This shaft drives the upper of two coaxial rotors on a small drone, through the hollow mast of the lower one. Measured up from the underside of its foot bearing (bore 3 mm, width 3 mm), it takes a gear with a 3 mm bore, a flat 1.2 mm from the axis up to 12 mm and a 1.5 mm cross hole at 7 mm; bushes of 3.03 mm bore centred at 15.8, 187.7 and 212.7 mm; and a hub clamped on from 215.3 mm, with a 1.5 mm cross hole at 221 mm and room up to 230 mm. Only 3 mm is free below the bearing, which must take 10 N of lift. The shaft turns at up to 2,500 rpm with 0.34 N m, and an uneven gust puts 0.81 N m of bending on it at the upper bush; 20,000 a year.

Bending settles the material. At the upper bush 0.81 N m on a 3 mm shaft gives 0.81 / 2.65 mm³ = 306 MPa, so I take stainless steel 420 hardened to 50 HRC. The hard, ground surface also suits the bushes.

The shaft is 230.3 mm long and keeps one diameter, so it can be ground centreless and pushed up through the mast. Its lower end carries a groove 2.3 mm across and 0.65 mm wide for a clip. The groove's upper face lies 0.5 mm under the bearing, which leaves room for a shim that passes the lift to the inner ring.

A flat 1.2 mm from the axis clocks the gear, and its end stops it. Two 1.5 mm cross holes take the pins of gear and hub. At 0.34 N m each pin sees 113 N at either side of the shaft. Groove and holes are cut while the steel is soft, and both ends are chamfered by 0.3 mm.

CAD program (CadQuery, mm):

```python
"""Inner shaft, its lower end on z = 0; the underside of the foot bearing lies at z = 2.3.

The heights listed first, such as FOOT_BEARING_Z, count from the bottom of the drone's body.
"""

import cadquery as cq

LEAD_IN = 0.3
UPPER_Z = 346
SHAFT_D, SHAFT_FOOT, SHAFT_TOP = 3, 122.7, 353
SHAFT_FLAT, FLAT_TOP = 1.2, 137  # a flat clocks the inner gear, and its end stops it
CROSS_PIN_D = 1.5
FOOT_BEARING_Z = 125
CLIP_GROOVE = 2.3
CLIP_GROOVE_W = 0.65
SHIM_T = 0.5
GEAR_PIN_Z = 132

SHAFT_L = SHAFT_TOP - SHAFT_FOOT
CLIP_Z = FOOT_BEARING_Z - SHIM_T - SHAFT_FOOT

r, groove = SHAFT_D / 2, CLIP_Z - CLIP_GROOVE_W

shaft = (
    cq.Workplane("XZ")
    .polyline([
        (0, 0),
        (r - LEAD_IN, 0),
        (r, LEAD_IN),
        (r, groove),
        (CLIP_GROOVE / 2, groove),
        (CLIP_GROOVE / 2, CLIP_Z),
        (r, CLIP_Z),
        (r, SHAFT_L - LEAD_IN),
        (r - LEAD_IN, SHAFT_L),
        (0, SHAFT_L),
    ])
    .close()
    .revolve(360, (0, 0), (0, 1))
)

flat = (
    cq.Workplane("XY")
    .box(SHAFT_D, r - SHAFT_FLAT, FLAT_TOP - SHAFT_FOOT, centered=False)
    .translate((-r, -r, 0))
)
shaft = shaft.cut(flat)

cross_pins = (
    cq.Workplane("XZ")
    .pushPoints([(0, z - SHAFT_FOOT) for z in (GEAR_PIN_Z, UPPER_Z)])
    .circle(CROSS_PIN_D / 2)
    .extrude(SHAFT_D, both=True)
)
shaft = shaft.cut(cross_pins)

result = shaft
```
